Design the ledge on which a crawler's flushing bar rests, above its hood; 60 a year. Two forks are welded to the hood, 212 mm left and right of the middle, each of two 8 mm plates with 32 between them. Each has a level shelf 75 deep, ending at an upright ear. Take the ears' front edge as the datum. The bar is a 35 mm square tube, 700 long, with its axis 45.5 ahead. Two tabs behind it, 26 deep, have M8 holes 150 left and right of the middle, 15 ahead of the ears. Below the shelves 41 mm is free for nuts. The hood reaches 280 to the left and 342 to the right. The bar weighs 3 kg, and its two jets push with 35 N each. Everything gets wet and muddy.

The ledge lies on both forks' shelves and is welded against their ears. It is a flat S355 strip, 610 x 64 x 6, laser-cut. The laser leaves sharp edges, and hands reach here, so the outline is chamfered by 0.4 above and below before the strip is welded on and painted. The holes' edges stay plain, under the tabs and nuts.

The depth of 64 comes from what stands on it: the tube's front face is 63 ahead of the ears and the front chamfer begins at 63.6, so the tube and its tabs are supported over their full depth. Its middle lies 35 to the right, which keeps both ends within the hood. The two 9 mm holes are therefore 185 and 115 from the strip's own middle.

Between the forks 376 mm is free. All 100 N at mid-span would give 9.4 N m on 0.38 cm³, or 24 MPa, without counting the tube's own stiffness. The M8 nuts go underneath, in the gap above the hood.

CAD program (FreeCAD, mm):

```python
"""Bar seat, drawn from the middle of its underside, with +x to the right and +y to the rear.

POST_BACK, SEAT_Y, BAR_Y and TAB_Y count from a line 3 behind the ears' front edge.
"""

import FreeCAD as App
import Part
from FreeCAD import Vector

SIDES = (1, -1)  # right, left
CLEAR = {3: 3.4, 4: 4.5, 6: 6.6, 8: 9, 10: 11, 12: 13.5}
EDGE_BREAK = 0.4  # chamfer on cut edges that a hand meets
POST_BACK = -3
SEAT_L, SEAT_W, SEAT_T, SEAT_X = 610, 64, 6, 35
SEAT_Y = POST_BACK - SEAT_W / 2  # welded against the forks' ears
BAR = (35, 35, 3, 5)
BAR_Y = -48.5
TAB_X = 150
TAB_W = 26
TAB_Y = BAR_Y + BAR[0] / 2 + TAB_W / 2
SEAT_HOLES = [(s * TAB_X - SEAT_X, TAB_Y - SEAT_Y) for s in SIDES]


def holes(shape, spots, d):
    """The shape with round holes through the seat's thickness."""
    return shape.cut([Part.makeCylinder(d / 2, SEAT_T + 2, Vector(x, y, -1)) for x, y in spots])


seat = Part.makeBox(SEAT_L, SEAT_W, SEAT_T, Vector(-SEAT_L / 2, -SEAT_W / 2, 0))
seat = seat.makeFillet(3, [e for e in seat.Edges if e.BoundBox.ZLength > SEAT_T / 2])
# Only the outline: the tabs and nuts cover the holes' edges.
seat = seat.makeChamfer(EDGE_BREAK, [e for e in seat.Edges if e.BoundBox.ZLength < SEAT_T / 2])
seat = holes(seat, SEAT_HOLES, CLEAR[8])

result = seat
Part.show(result)
```
